Over the motor plugs in a robot's wrist is a window, 80 by 26 mm, that needs closing. It lies in the middle of a milled recess of 92.6 by 46.6 mm, 2.9 mm deep at its long edges, with 5.3 mm corners. Four M3 threads lie at ±36 by ±18 mm from the centre. A rubber gasket, 0.4 mm thick when squeezed, goes underneath. The wrist works close to fixtures, so nothing may stand above the surface to catch. The lid comes off to reach the plugs, sees weld spatter and splashes to IP54, and rides at the far end of the arm. 300 a year.

With 2.9 mm of depth and 0.4 mm of gasket, a 2.5 mm plate ends flush with the recess's long edges, so nothing catches. I cut it by laser from 5052 aluminium, which is light and doesn't rust where the paint gets scratched.

It is 92 by 46 mm with 5 mm corners, which leaves 0.3 mm all round in the recess. That overlaps the window by 6 mm at the ends and 10 mm along the sides, where the screws are.

The screws are countersunk M3. Their countersinks go 1.7 mm into the 2.5 mm plate, so the heads lie flush and some straight hole is left beneath. The holes are drilled and countersunk in a jig. The plate is then tumbled to take off the sharp edges and painted.

CAD program (CadQuery, mm):

```python
"""Wrist lid."""

import cadquery as cq

CLEAR = {3: 3.4, 4: 4.5, 5: 5.5, 6: 6.6, 8: 9, 10: 11, 12: 13.5}
SUNK_HEAD = 2.24  # ISO 10642, times the thread


def corners(a, b):
    return [(a, b), (-a, b), (-a, -b), (a, -b)]


LID_L, LID_W, LID_T = 92, 46, 2.5
LID_BOLT = 3

result = (
    cq.Workplane("XY")
    .box(LID_L, LID_W, LID_T, centered=(True, True, False))
    .edges("|Z")
    .fillet(5)
    .faces(">Z")
    .workplane(origin=(0, 0, LID_T))
    .pushPoints(corners(36, 18))
    .cskHole(CLEAR[LID_BOLT], SUNK_HEAD * LID_BOLT, 90)
)
```
